- Backbone of a belt-driven linear module, 520 mm between its end plates. Datum: mid-length, centreline, bed face (z 0).
- Bed: M6, 2 x 5 on a 100 mm grid; 6 mm pins at x ±150, y -50. Alternatively side clamps, 5 mm slot nuts.
- Two parallel rails: 15 wide, 470 long, y ±38, underside z 12, mid-length x 23, eight M4 at 60 pitch.
- End plates: M5 at (y, z) ±60.5, 18.5 and ±38, 6; 4 mm pins ±52, 4.
- Top covers: M3 at x 0 and ±248, y ±63, z 53; the inner faces of their skirts stand at y ±66.3 and reach down to z 46.
- Belt tensioner slides on the rail seats, pulled with 1,500 N at z 35. Its hooks reach y ±28.7 between z 4.8 and 8.2, necks y ±25.2. M5 lock screw, through the far wall, presses it against the near rail's shoulder: x -241, z 17.5.
- Far side: M3 square nuts anywhere along z 39; M8 grease port at x 27, z 30.5.
- Dry, dusty hall; 300 a year.

Most interfaces run the full length, so one extruded section in 6063-T6 gives rail pads, walls and nut slots together.

Extrusion is not flat enough for rails. Bed face and rail seats carry 0.5 mm of stock and are milled. A 2.5 mm shoulder locates the near rail; the far seat has 0.2 mm of room, so that rail can be aligned to the first.

The floor between the rails is 4.5 mm thick. Beside them it rises to 14.5 mm, which gives the M6 bed screws 9 mm of thread. The rail seats overhang the floor by 3.5 mm as lips 3.5 mm thick, and the tensioner's hooks bear up against these when the belt tries to tip it.

The side walls are 7.5 mm thick, enough for a 4.3 mm deep slot for the square nuts. A deeper T-slot for the clamps lies low, where the wall is thicker. Upstands 6 mm thick take the cover screws. Seats, pin holes and threads are masked for anodising.

CAD program (build123d, mm):

```python
"""Base."""

from typing import NamedTuple
from build123d import *

BODY_W = 135
BASE_L = 520
END_T = 13
BODY_L = BASE_L + 2 * END_T
HALF_W = BODY_W / 2
SEAM_Z = 46  # lower edge of the side covers
FLOOR_T = 4.5  # between the rails
SEAT_Z, SHOULDER_Z = 12, 14.5
SEAT_STOCK = 0.5
PAD_IN, LIP_IN, LIP_T = 29, 25.5, 3.5  # the rail seats overhang, and hold the take-up block down
MOUNT_PITCH, MOUNT_HOLES, MOUNT_PIN_X = 100, 5, 150  # underneath: two rows of M6 on a square grid, and two 6 H7 for ISO 2338 pins
GREASE_PORT_X = 300  # in the far wall; the carriage is jogged until each nipple in turn stands behind it
RAIL_Y = 38
RAIL_FLOAT = 0.2  # room to align the far rail to the near one
BOSS_IN, BOSS_Z, WALL_IN = 56.5, 24, 60
UPSTAND_OUT, UPSTAND_Z = 66, 53  # inside the side cover's skirt
SEAM_GAP, SEAM_CHAMFER = 0.4, 0.8
FOOT_SLOT_Z, FOOT_SLOT = 7.5, (5, 1.8, 8.4, 6.3)  # T-slot 5: opening, lip, chamber, depth
NUT_SLOT_Z, NUT_SLOT = 39, (3.2, 1.5, 5.8, 4.3)  # for DIN 562 M3 square nuts
RIB_Z, RIB_PITCH, RIB_COUNT, RIB_W, RIB_DEPTH = 15, 2, 10, 1.2, 0.6
COVER_SCREW_Y = 63
COVER_SCREW_PITCH = 248
END_SCREWS = [(side * y, z) for y, z in ((60.5, 18.5), (RAIL_Y, 6)) for side in (-1, 1)]
END_DOWELS = [(side * 52, 4) for side in (-1, 1)]
RAIL_X = 296
RAIL_W = 15
RAIL_PITCH = 60
RAIL_HOLES = 8
BLOCK_PORT_H = 18.5
DOWEL_D, DOWEL_L, DOWEL_PRESS = 4, 12, 0.02
DOWEL_DEPTH = DOWEL_L / 2
DOWEL_LEAD_IN = 0.3
IDLER_X = 42
FORK_DEPTH = 10
LOCK_Z = 17.5
PITCH = {3: 0.5, 4: 0.7, 5: 0.8, 6: 1, 8: 1.25}
UP = (0, 0, 1)
DOWN = (0, 0, -1)
FAR = (0, 1, 0)
SIDES = (-1, 1)
ON = (Align.CENTER, Align.CENTER, Align.MIN)
UNDER = (Align.CENTER, Align.CENTER, Align.MAX)


class Holes(NamedTuple):
    """Like holes in one face: their mouths, the way that face looks, and the drill's size and depth."""
    at: list
    way: tuple
    d: float
    depth: float
    through: bool = False
    thread: float = 0
    fit: float = 0  # reamed to this size
    length: float = 0  # of thread or fit
    seat_d: float = 0
    seat: float = 0
    sink: float = 0  # diameter of a 90 degree countersink


def tapped(at, way, size, length, through=False):
    return Holes(at, way, size - PITCH[size], length + 3 * PITCH[size] * (not through), through, thread=size, length=length)


def reamed(at, way, d, length, through=False, pilot=1, lead_in=DOWEL_LEAD_IN, under=0):
    """A blind one is drilled deeper by pilot; one that grips its pin is reamed under size."""
    return Holes(at, way, d - 0.2, length + pilot * (not through), through, fit=d - under, length=length, sink=d + 2 * lead_in if lead_in else 0)


def facing(way, points):
    """Places whose z axis points that way."""
    return [Location(Plane(origin=p, x_dir=(0, 1, 0) if way[0] else (1, 0, 0), z_dir=way)) for p in points]


def drill(*patterns):
    """Cuts the holes into the part that is being built."""
    for holes in patterns:
        with Locations(*facing(holes.way, holes.at)):
            for d, depth in ((holes.d, holes.depth), (holes.thread or holes.fit, holes.length), (holes.seat_d, holes.seat)):
                if d:
                    Cylinder(d / 2, depth, align=UNDER, mode=Mode.SUBTRACT)
            if holes.sink:
                Cone(holes.d / 4, holes.sink / 2, holes.sink / 2 - holes.d / 4, align=UNDER, mode=Mode.SUBTRACT)


RAIL_SCREW_X = [(k - (RAIL_HOLES - 1) / 2) * RAIL_PITCH for k in range(RAIL_HOLES)]
COVER_SCREW_X = [k * COVER_SCREW_PITCH for k in (-1, 0, 1)]
MOUNT_X = [(k - (MOUNT_HOLES - 1) / 2) * MOUNT_PITCH for k in range(MOUNT_HOLES)]
BASE_RAIL_HOLES = tapped([(RAIL_X + x - BODY_L / 2, side * RAIL_Y, SEAT_Z) for side in SIDES for x in RAIL_SCREW_X], UP, 4, 7.9)
BASE_MOUNT_HOLES = tapped([(x, side * MOUNT_PITCH / 2, 0) for side in SIDES for x in MOUNT_X], DOWN, 6, 9)
BASE_MOUNT_PINS = reamed([(end * MOUNT_PIN_X, -MOUNT_PITCH / 2, 0) for end in SIDES], DOWN, 6, 8)
BASE_LOCK_HOLE = tapped([(IDLER_X - FORK_DEPTH - BODY_L / 2, HALF_W, LOCK_Z)], FAR, 5, HALF_W - BOSS_IN, through=True)
BASE_GREASE_PORT = tapped([(GREASE_PORT_X - BODY_L / 2, HALF_W, SEAT_Z + BLOCK_PORT_H)], FAR, 8, HALF_W - BOSS_IN, through=True)
BASE_COVER_HOLES = tapped([(x, side * COVER_SCREW_Y, UPSTAND_Z) for side in SIDES for x in COVER_SCREW_X], UP, 3, 8)
BASE_END_HOLES = [tapped([(end * BASE_L / 2, y, z) for y, z in END_SCREWS], (end, 0, 0), 5, 10.5) for end in SIDES]
BASE_END_DOWELS = [reamed([(end * BASE_L / 2, y, z) for y, z in END_DOWELS], (end, 0, 0), DOWEL_D, DOWEL_DEPTH + 1, pilot=0, under=DOWEL_PRESS) for end in SIDES]


def t_slot(z, opening, lip, chamber, depth):
    """A T-slot in the base's side, as corners from below to above."""
    low = [(HALF_W, opening / 2), (HALF_W - lip, opening / 2), (HALF_W - lip, chamber / 2), (HALF_W - depth, chamber / 2)]
    return [(y, z - h) for y, h in low] + [(y, z + h) for y, h in reversed(low)]


def base_section():
    """The base as extruded, in y and z, with stock on the underside and the rail seats."""
    ribs = [(HALF_W - depth, RIB_Z + k * RIB_PITCH + h) for k in range(RIB_COUNT)
            for depth, h in ((0, -RIB_W / 2), (RIB_DEPTH, -RIB_W / 6), (RIB_DEPTH, RIB_W / 6), (0, RIB_W / 2))]
    ledge, shoulder = SEAM_Z - SEAM_GAP, RAIL_Y + RAIL_W / 2 - SEAT_STOCK
    half = [(HALF_W, -SEAT_STOCK), *t_slot(FOOT_SLOT_Z, *FOOT_SLOT), *ribs, *t_slot(NUT_SLOT_Z, *NUT_SLOT),
            (HALF_W, ledge - SEAM_CHAMFER), (HALF_W - SEAM_CHAMFER, ledge), (UPSTAND_OUT, ledge), (UPSTAND_OUT, UPSTAND_Z),
            (WALL_IN, UPSTAND_Z), (WALL_IN, BOSS_Z + WALL_IN - BOSS_IN), (BOSS_IN, BOSS_Z), (BOSS_IN, SHOULDER_Z),
            (shoulder, SHOULDER_Z), (shoulder, SEAT_Z + SEAT_STOCK), (LIP_IN, SEAT_Z + SEAT_STOCK),
            (LIP_IN, SEAT_Z - LIP_T), (PAD_IN, SEAT_Z - LIP_T), (PAD_IN, FLOOR_T)]
    return half + [(-y, z) for y, z in reversed(half)]


SEAT_EDGES = (-RAIL_Y - RAIL_W / 2, RAIL_Y + RAIL_W / 2 + RAIL_FLOAT)

with BuildPart() as base:
    with BuildSketch(Plane.YZ):
        Polygon(*base_section(), align=None)
    extrude(amount=BASE_L / 2, both=True)
    Box(BASE_L, BODY_W, SEAT_STOCK, align=UNDER, mode=Mode.SUBTRACT)  # mounting face
    with Locations((0, sum(SEAT_EDGES) / 2, SEAT_Z)):  # rail seats and their shoulders
        Box(BASE_L, SEAT_EDGES[1] - SEAT_EDGES[0], SHOULDER_Z, align=ON, mode=Mode.SUBTRACT)
    drill(BASE_MOUNT_HOLES, BASE_MOUNT_PINS, BASE_RAIL_HOLES, BASE_COVER_HOLES, *BASE_END_HOLES, *BASE_END_DOWELS, BASE_LOCK_HOLE, BASE_GREASE_PORT)

result = base.part
```
